- Job: drives the belt that turns a tyre changer's worm gear.
- Motor shaft: 19 mm diameter, 40 mm long from its shoulder. Its 6 mm key lies 5 to 35 mm from the shoulder and stands 12 mm from the axis.
- Belt: cogged A-section, 13 x 8 mm; its centre line is 30 mm from the shoulder.
- Driven pulley: 160 mm pitch diameter. It should turn at 560 to 610 rpm with the motor at 1,400 rpm.
- Torque: 7.5 N m rated, 10.5 N m for short spells, both directions.
- Must not creep along the shaft.
- Damp garage air, inside a closed cabinet.
- 1,000 a year.

The speed range allows a pitch diameter of 64 to 69.7 mm. I take 67, which gives 586 rpm. At that size an A-section groove has a 34 degree angle, and the rim comes out at 73.6 mm across and 20 mm wide.

I turn the pulley from 6061-T6 bar. Groove and bore are cut in one chucking, so the belt runs true, and the keyway is then broached. At 10.5 N m the key presses on the aluminium with only about 15 MPa.

A 44 mm hub extends toward the motor. The pulley is 36 mm long in all, covers the whole key and ends flush with the shaft. The hub also gives room for an M8 set screw beside the groove, a quarter turn from the keyway, through 12.5 mm of metal. It stops the pulley creeping. Under the groove 12.5 mm remains above the keyway.

The model, in CadQuery:

```python
"""Motor pulley. z = 0 is the groove's middle, 30 mm from the shaft's shoulder; z points away from the motor."""

from math import radians, tan
import cadquery as cq

SMALL_PD = 67
VEE_W, VEE_OVER, VEE_UNDER = 11, 3.3, 8.7  # the groove's width at the pitch line, and its depth over and under it

# A pulley's rim, 20 wide about z = 0, with the groove for an A-section belt, ISO 4183.
slope = tan(radians(34) / 2)
top, mouth = SMALL_PD / 2 + VEE_OVER, VEE_W / 2 + VEE_OVER * slope
root, floor = SMALL_PD / 2 - VEE_UNDER, VEE_W / 2 - VEE_UNDER * slope

BORE_R, HUB_R = 19 / 2, 44 / 2

# (radius, z) corners, chamfers included
MOTOR_PULLEY = [
    (BORE_R, -25.5), (BORE_R + 0.5, -26),
    (HUB_R - 1, -26), (HUB_R, -25),
    (HUB_R, -10),
    (top - 0.5, -10), (top, -9.5),
    (top, -mouth), (root, -floor), (root, floor), (top, mouth),
    (top, 9.5), (top - 0.5, 10),
    (BORE_R + 0.5, 10), (BORE_R, 9.5),
]

pulley = cq.Workplane("XZ").polyline(MOTOR_PULLEY).close().revolve(360, (0, 0), (0, 1))

# Keyway, toward x; its top is measured from the axis
keyway = cq.Workplane("XY", origin=(0, 0, -26)).box(12.3, 6, 36, centered=(False, True, False))

# M8 set screw, through the hub's wall into the bore
set_screw = cq.Workplane("XZ", origin=(0, 0, -18)).circle(8 / 2).extrude(-2 * HUB_R)

result = pulley.cut(keyway).cut(set_screw)
```
